Operators set a driverless tug's destination and read its battery on a small panel, on the sloping front of the nose. The panel carries these bought units:

- five push buttons with 12 mm barrels and 15 mm bezels, held by nuts from behind;
- a station display and a battery meter, each with a 20 × 36 mm body and a 24 × 40 mm bezel, whose clips snap behind a 2 mm edge.

The slope is a flat face 55 mm high and 400 mm wide, in 2 mm steel. From its middle, it has an opening of 28 mm up the slope by 210 mm across, and four M3 nuts at ±14 mm and ±110 mm. The units reach up to 16 mm behind the panel's front, through the opening.

Indoor use, pressed by hand. 120 a year.

The displays' clips fix the thickness at 2 mm. Sheet aluminium of that thickness is stiff enough for finger pressure, because the panel rests on steel all round the opening. Laser cutting makes the round and square holes in one go.

At 42 × 232 mm, the panel covers the opening by 7 mm above and below and by 11 mm at the ends, and leaves 4 to 5 mm of metal outside the four 3.4 mm screw holes.

All units sit on one centreline, so their bodies drop through the 28 mm opening. The five buttons are 22 mm apart, which leaves 7 mm between bezels for a finger to tell them apart. Their holes are 12.2 mm. The displays' 20.3 × 36.3 mm cut-outs lie on either side of the row, 86 and 80 mm from the middle, at least 10 mm clear of the nearest button. Cut-outs exactly as large as the displays' 20 × 36 mm bodies would leave no play, and the displays might not go in. So these are 0.3 mm larger each way, which the 24 × 40 mm bezels still cover.

CAD program (CadQuery, mm):

```python
"""Control panel."""

import cadquery as cq

CLEAR = {3: 3.4, 4: 4.5, 5: 5.5, 6: 6.6, 8: 9, 10: 11, 12: 13.5}
PANEL, PANEL_T, PANEL_SCREWS = (42, 232), 2, (28, 220)
KEY_Y, KEY_D = (-48, -26, -4, 18, 40), 12
DISPLAY_Y, DISPLAY = -86, (20, 36)
METER_Y = 80

result = (
    cq.Workplane("XY")
    .rect(*PANEL)
    .extrude(PANEL_T)
    .edges("|Z")
    .fillet(2)
    .workplane(offset=PANEL_T, origin=(0, 0, 0))
    .rarray(*PANEL_SCREWS, 2, 2)
    .hole(CLEAR[3])
    .pushPoints([(0, y) for y in KEY_Y])
    .hole(KEY_D + 0.2)
    .pushPoints([(0, y) for y in (DISPLAY_Y, METER_Y)])
    .rect(DISPLAY[0] + 0.3, DISPLAY[1] + 0.3)  # with play for the body
    .cutThruAll()
)
```
